A powered rehabilitation glove covers only the back of a left hand. This part crosses the palm and holds it on. Datum: outer face of the 2 mm back cloth at the middle finger's root, X toward the thumb, Y toward the fingers, Z up; mm.

- One end is fixed for good under the cloth, round (-46, -27). The hand's side there leans 3.5° away from the thumb.
- The palm passage lies at Z -33.
- The other end opens and closes by hand on the back, round (8, -45), where the thumb side leans 24.5° toward the thumb. It carries a patch of hook tape, 16 x 20 x 1.5, that grips the cloth's loop face.
- At the thumb's edge, round (30, -57), it passes over an air valve whose lever, 25.5 long, stands up to about 10 above the cloth when it lies along its hose. Turned across to shut, the lever may push the part aside.
- Pull: up to 25 N, where the hook tape lets go.
- Soft on skin; 30,000 a year.

The strap has to join two sides of the hand that lean 28° apart, so a straight webbing would pucker. I cut it to shape from the glove's own laminate, 2 mm foam rubber with a knitted face. A laser follows the curved outline and needs no die.

It is about 24 mm wide at both ends, which leaves room for the 20 mm hook tape. At 25 N that is only 25 / (24 x 2) = 0.5 MPa. On the little finger's side it turns up and ends in a 10 mm hem that lies flat under the cloth for sewing.

On the thumb side it rises on a 23 mm radius and crests 11.5 mm over the back, about 1.2 mm clear of the valve's open lever; as the lever shuts, the soft cloth gives way. From there it slopes down at 42° to a tab 18 mm long. The tab runs level 1.5 mm above the cloth, exactly the hook tape's thickness, and its corners are rounded.

The part in build123d (millimetres):

```python
"""Left strap. X and Y are as in the brief; z = 0 is the upper face of the palm passage, at the brief's Z -33."""

import math
from functools import cache
from build123d import *

CLOTH = 2.0
HOOK_TAPE = (16.0, 20.0, 1.5)
SIDE_AT, SIDE_HEADING = (-33.0, -54.0), -3.5  # the little finger's side of the hand
THENAR_AT = (30.5, -11.0)
THENAR_HEADING = 24.5
STRAP_REAR, STRAP_FRONT, STRAP_DEPTH, STRAP_OUT = -53.0, -28.5, 33.0, 25.0  # along and across the thumb's fold
STRAP_CREST, STRAP_SLOPE, STRAP_RADIUS, STRAP_HEEL, TAB_LENGTH = 11.5, 42, 6.0, 23.0, 18.0
STRAP_END_REAR, STRAP_END_FRONT, STRAP_END_OUT = 16.0, 40.0, 19.0  # its sewn end, along and across the little finger's side


def rounded(points, plane=Plane.XY):
    """A sketch through corners (x, y) or (x, y, radius)."""
    with BuildSketch(plane) as shape:
        Polygon(*[p[:2] for p in points], align=None)
        for radius in sorted({p[2] for p in points if len(p) > 2}):
            corners = shape.vertices()
            fillet([min(corners, key=lambda v: math.dist((v.X, v.Y), p[:2])) for p in points if len(p) > 2 and p[2] == radius], radius)
    return shape.sketch


def spot(frame, *point):
    """Where a point of a frame lies."""
    return (frame * Pos(*point)).position


def flat(frame, *point):
    return tuple(spot(frame, *point))[:2]


def way(frame, *direction):
    return spot(frame, *direction) - frame.position


def aimed(origin, along, up=(0, 0, 1)):
    """A frame whose Y runs along a direction."""
    along = Vector(along).normalized()
    across = along.cross(Vector(up)).normalized()
    return Plane(origin, across, across.cross(along)).location


def facets(thick, wing):
    """The frames of a wing of cloth: at its edge, and after each fold. X points outward and Y along the edge."""
    a, b, steps = wing
    frames, run = [aimed(a, Vector(b) - Vector(a))], 0
    for angle, radius, length in steps:
        centre = radius if angle > 0 else -thick - radius
        frames.append(frames[-1] * Pos(run, 0, centre) * Rot(0, -angle, 0) * Pos(0, 0, -centre))
        run = 0 if isinstance(length, list) else length
    return frames


def cloth(thick, base, wings):
    """Cloth that is cut flat and lies as it is worn. base: the outline that stays flat, its face at z = 0.
    A wing (a, b, steps) leaves it at the edge a to b; a step is a fold (degrees up, inner radius) and then a length, or an outline."""
    with BuildPart() as piece:
        extrude(rounded(base), thick, dir=(0, 0, -1))
        for wing in wings:
            width = math.dist(*wing[:2])
            for frame, (angle, radius, length) in zip(facets(thick, wing)[1:], wing[2]):
                centre = radius if angle > 0 else -thick - radius
                edge = rounded([(0, -thick), (width, -thick), (width, 0), (0, 0)], Plane(frame * Plane.YZ.location))
                revolve(edge, Axis(spot(frame, 0, 0, centre), way(frame, 0, math.copysign(1, angle), 0)), abs(angle))
                shape = length if isinstance(length, list) else [(length, 0), (length, width)]
                extrude(rounded([(0, 0), *shape, (0, width)], Plane(frame)), thick, dir=way(frame, 0, 0, -1))
    return piece.part


THENAR = Pos(*THENAR_AT) * Rot(0, 0, -THENAR_HEADING)
SIDE = Pos(*SIDE_AT) * Rot(0, 0, -SIDE_HEADING)


def strap_cut():
    """The strap crosses the palm, rises over the thumb's valve and hooks on to the back of the hand."""
    slope, width = math.radians(STRAP_SLOPE), STRAP_FRONT - STRAP_REAR
    rise = STRAP_DEPTH - STRAP_HEEL + STRAP_CREST - STRAP_RADIUS
    fall = (STRAP_CREST - HOOK_TAPE[2] - (2 * STRAP_RADIUS + CLOTH) * (1 - math.cos(slope))) / math.sin(slope)
    tab = [(TAB_LENGTH - 6, 0, 6), (TAB_LENGTH, 9, 8), (TAB_LENGTH, width, 8)]
    thumb = (flat(THENAR, STRAP_OUT - STRAP_HEEL, STRAP_REAR), flat(THENAR, STRAP_OUT - STRAP_HEEL, STRAP_FRONT),
             [(90, STRAP_HEEL, rise), (90 + STRAP_SLOPE, STRAP_RADIUS, fall), (-STRAP_SLOPE, STRAP_RADIUS, tab)])
    # The sewn end lies against the underside of the cloth, under the little finger's root.
    x, lap = STRAP_HEEL / 2 - STRAP_END_OUT, 3.0
    side = (flat(SIDE, x, STRAP_END_FRONT), flat(SIDE, x, STRAP_END_REAR), [(90, STRAP_HEEL / 2, STRAP_DEPTH - 2 * CLOTH - STRAP_HEEL / 2 - lap), (90, lap, 10.0)])
    return CLOTH, [*side[:2], (*flat(SIDE, x + 12, STRAP_END_REAR), 20), *thumb[:2], (*flat(SIDE, x + 20, STRAP_END_FRONT), 30)], [thumb, side]


STRAP = strap_cut()


@cache
def make_left_strap():
    return cloth(*STRAP)


result = make_left_strap()
```
